In a drone motor whose outside turns, this part joins the shaft to the magnet ring and carries the propeller, at up to 14,560 rpm and 0.85 N m. Heights are in mm above the motor's mounting face. The shaft's collar ends at 26, with a 6.03 mm seat above it. The steel ring has a 34 mm bore and its upper end at 25. Inside it lie 14 magnets, each 19 degrees wide and 1.2 mm thick, whose upper ends are at 23 and which must be evenly spaced. The fixed winding reaches up to 25.2 and needs cooling air. A nylon propeller hub, 16 mm across, is clamped down at 30.5 by an M5 nut and must not slip. Yearly quantity: 20,000.

Running true matters most, so spigot, bore and propeller seat are turned in one chucking from 7075 aluminium, then the openings are milled and the cap anodised. The 6 mm bore is pressed on the shaft by 0.03 mm. A 34.05 mm spigot goes 4 mm into the ring, tight by 0.05 mm.

The spigot's lower 2 mm is cut into a comb with fourteen notches of 19.2 degrees. Each holds a magnet's end, so the pitch doesn't depend on the gluer's hand.

The floor is at 26 mm, 0.8 mm over the winding. Six windows let air through and leave spokes 2 mm wide. At 0.85 N m each spoke takes about 9 N at its outer end, which bends its root, nearly 4 mm deep, to some 27 MPa. The propeller's lift goes into the shaft through the nut, so the spokes don't carry it. Six vees across the 15 mm seat, 0.3 mm deep, bite into the nylon hub.

The model, in CadQuery:

```python
"""Bell cap."""

import math
import cadquery as cq

BELL_D = 37
RING_Z = (7, 25)
RING_BORE = 34  # a wall of 1.5 carries the magnets' flux at under 1.7 T
STATOR_H = 15
STATOR_Z = 8
POLES = 14
MAGNET_ARC = 19
BEARING_BORE = 6
BASE_H = STATOR_Z + STATOR_H
CAP_FLOOR, CAP_RIM, CAP_SEAT, CAP_SEAT_D, CAP_RECESS_D, CAP_BEVEL = 26, 27.5, 30.5, 15, 32.6, 0.9
SPOKES, SPOKE_W, WINDOW_D, WINDOW_R = 6, 2, (16.4, 32.2), 1.8
SERRATIONS, SERRATION_DEPTH = 12, 0.3
SPIGOT_D, SPIGOT_BORE, COMB_H, NOTCH_ARC = RING_BORE + 0.05, 32.4, 2, MAGNET_ARC + 0.2  # the spigot is pressed into the flux ring, and its comb holds each magnet at its pitch
LEAD_IN = 0.3


def turned(x, y, angle):
    c, s = math.cos(math.radians(angle)), math.sin(math.radians(angle))
    return x * c - y * s, x * s + y * c


def cap_window():
    inner, outer = WINDOW_D[0] / 2, WINDOW_D[1] / 2
    # half the angle between the spokes' flanks, at each radius
    a_in, a_out = (180 / SPOKES - math.degrees(math.asin(SPOKE_W / 2 / r)) for r in (inner, outer))
    return (
        cq.Workplane("XY", origin=(0, 0, CAP_FLOOR))
        .moveTo(*turned(inner, 0, -a_in))
        .lineTo(*turned(outer, 0, -a_out))
        .threePointArc((outer, 0), turned(outer, 0, a_out))
        .lineTo(*turned(inner, 0, a_in))
        .threePointArc((inner, 0), turned(inner, 0, -a_in))
        .close()
        .extrude(CAP_SEAT - CAP_FLOOR)
        .edges("|Z")
        .fillet(WINDOW_R)
    )


def cap_crown():
    """The cap's upper side, from the propeller's seat out to the rim."""
    r = BELL_D / 2
    return [(CAP_SEAT_D / 2, CAP_SEAT), (CAP_SEAT_D / 2 + 0.6, CAP_SEAT - 0.6), (CAP_RECESS_D / 2, CAP_RIM), (r - CAP_BEVEL, CAP_RIM), (r, CAP_RIM - CAP_BEVEL), (r, RING_Z[1])]


bore, spigot, low, c = BEARING_BORE / 2, SPIGOT_D / 2, BASE_H - COMB_H, LEAD_IN
under = [(spigot, RING_Z[1]), (spigot, low + c), (spigot - c, low), (SPIGOT_BORE / 2, low), (SPIGOT_BORE / 2, CAP_FLOOR), (bore + c, CAP_FLOOR), (bore, CAP_FLOOR + c)]
cap = (
    cq.Workplane("XZ")
    .polyline([(bore, CAP_SEAT), *cap_crown(), *under])
    .close()
    .revolve(360, (0, 0, 0), (0, 1, 0))
)

# a notch for the end of each magnet
notch = (
    cq.Workplane("XY", origin=(0, 0, low))
    .polyline([(0, 0), turned(BELL_D, 0, -NOTCH_ARC / 2), turned(BELL_D, 0, NOTCH_ARC / 2)])
    .close()
    .extrude(COMB_H)
)
for k in range(POLES):
    cap = cap.cut(notch.rotate((0, 0, 0), (0, 0, 1), k * 360 / POLES))

window = cap_window()
for k in range(SPOKES):
    cap = cap.cut(window.rotate((0, 0, 0), (0, 0, 1), k * 360 / SPOKES))

# vees across the seat bite into the propeller's hub
vee = (
    cq.Workplane("XZ")
    .polyline([(0, CAP_SEAT - SERRATION_DEPTH), (1, CAP_SEAT - SERRATION_DEPTH + 1), (-1, CAP_SEAT - SERRATION_DEPTH + 1)])
    .close()
    .extrude(CAP_SEAT_D, both=True)
)
for k in range(SERRATIONS // 2):
    cap = cap.cut(vee.rotate((0, 0, 0), (0, 0, 1), k * 360 / SERRATIONS))

result = cap
```
